A lift cylinder is too wide to enter the yoke that it swings in, so a short strut has to connect its rear to the yoke's pivot. At one end the strut takes a 38 mm pivot tube, which works between cheeks 100 mm apart; at the other it meets, square to its axis, an 8 mm thick, 140 mm square plate whose near face lies 125 mm from the pivot. Four M12 cap screws, with 18 mm heads, enter that plate from the strut's side on a 110 mm square, and the cylinder pushes with up to 13 kN along the axis. Quantity: ten a year, used indoors.

The load is a straight push of 13 kN, which suits a piece of square tube: 60 × 60 × 4 mm in S355, sawn to 155 mm and welded to plate and pivot tube.

Sixty millimetres fits on both counts. The 38.2 mm cross hole leaves about 11 mm of wall above and below the pivot tube, and the screw heads stay 29 mm clear of the strut, so a key can reach them. At the hole about 560 mm² remains, which gives 23 MPa.

The tube runs 30 mm past the pivot so that the hole is closed all round. That free end has its edges broken; the other stays square for its weld to the plate.

The model, in CadQuery:

```python
"""Cylinder foot."""

import cadquery as cq

EDGE_BREAK = 0.3  # on the free sawn end
SLIP = 0.4  # twice the play of the pivot tube in its hole
TIE_END = 30
HUB_D = 38
FOOT_W, FOOT_WALL, FOOT_REACH, FOOT_PLATE_T = 60, 4, 133, 8
HUB_HOLE = HUB_D + SLIP / 2

w = FOOT_W
h = FOOT_W
wall = FOOT_WALL
start = -TIE_END
end = FOOT_REACH - FOOT_PLATE_T

tube = (
    cq.Workplane("YZ", origin=(start, 0, 0))
    .rect(w, h)
    .extrude(end - start)
    .edges("|X")
    .fillet(1.5 * wall)
    .faces("<X")
    .edges()
    .chamfer(EDGE_BREAK)  # an end without a hub stays square for its weld
)
bore = (
    cq.Workplane("YZ", origin=(start, 0, 0))
    .rect(w - 2 * wall, h - 2 * wall)
    .extrude(end - start)
    .edges("|X")
    .fillet(0.5 * wall)
)
hub_hole = cq.Workplane("XZ").circle(HUB_HOLE / 2).extrude(w, both=True)

result = tube.cut(bore).cut(hub_hole)
```
